- An aluminium ear on a drone's folding arm is clamped by a cam lever. This part lies between them and takes the cam's pressure and rubbing.
- Datum: the inner face of a lip along the ear's outer edge. Distances run inward from it.
- The ear is 26 mm high and flat from the lip to 20 mm inward, but for an 8 mm hole at mid-height, 15.6 mm from the lip. A 6 mm switch in the middle of this hole stands 4 mm above the ear. The lip stands 2.9 mm above it and must still rise at least 1.2 mm above this part, to trap the shut cam.
- An M6 screw stands 3.6 mm from the lip at mid-height. It swings in from the lip's side, through a 6.6 mm slot that ends 6.8 mm from the lip.
- The cam has two cheeks of 8.5 mm radius, each 5.4 mm wide, starting 6.6 mm either side of mid-height. They press with 2.7 kN in all.
- Wet, with grit and pesticide.
- 100,000 a year.

The contact pressure decides the material. The cam puts 2.7 kN on 10.8 mm of line contact, 250 N/mm, and at 8.5 mm radius between steels that gives about 1,000 MPa. Aluminium would dent. I use 420 stainless, hardened to 50 HRC, which also stands the wet.

The shape is a flat U, blanked in one stroke: 11 mm wide, 26 mm high and 1.5 mm thick. That leaves 1.4 mm of lip above it. A 6.6 mm slot, open toward the lip, lets the screw swing in. Behind the slot, 4.6 mm of steel joins the two legs, so it stays one piece to handle. Its inner edge lies 11.4 mm from the lip, 1.2 mm short of the switch.

It is bonded to the ear, and the lip backs it 0.4 mm away. Tumbling takes off the burrs before it is passivated.

The part in build123d (millimetres):

```python
"""Wear plate. The cam's hard seat, bonded on the ear beside its lip.
x runs inward, with the lip's inner face at x = -45.6 (LIP_Y); y = 0 is the ear's mid-height, and z = 0 the ear's face."""

import math
from build123d import *

Z = Vector(0, 0, 1)
EAR_H = 26
BOLT_GAP = 6.6
BOLT_SLOT_END = -38.8
WEAR_T = 1.5
CUT = Mode.SUBTRACT


def outline(corners, r=0, inset=0):
    """A polygon with round corners; a corner is (x, y) or (x, y, its own radius)."""
    with BuildSketch() as sketch:
        points = [c[:2] for c in corners]
        area = sum(a[0] * b[1] - a[1] * b[0] for a, b in zip(points, points[1:] + points[:1]))
        Polygon(*(points if area > 0 else points[::-1]), align=None)
        for c in corners:
            if radius := c[2] if len(c) > 2 else r:
                fillet(sketch.vertices().sort_by_distance((*c[:2], 0))[0], radius)
        if inset:
            offset(amount=-inset)
    return sketch.sketch


def oblong(length, width, r=0, at=(0, 0)):
    return outline([(at[0] + i * length / 2, at[1] + j * width / 2) for i, j in ((1, 1), (-1, 1), (-1, -1), (1, -1))], r)


def prism(sketch, z0, z1, draft=0, mode=Mode.ADD):
    """The sketch at z0, drawn up or down to z1, narrowing by the draft."""
    return extrude(Pos(0, 0, z0) * sketch, abs(z1 - z0), dir=Z * math.copysign(1, z1 - z0), taper=draft, mode=mode)


LIP_Y = -45.6


def slot(end, far, width, r):
    return outline([(end, width / 2, r), (far, width / 2), (far, -width / 2), (end, -width / 2, r)])


with BuildPart() as plate:
    prism(oblong(11, EAR_H, 1, (LIP_Y + 5.9, 0)), 0, WEAR_T)
    prism(slot(BOLT_SLOT_END, -60, BOLT_GAP, 2), 0, WEAR_T, mode=CUT)

result = plate.part
```
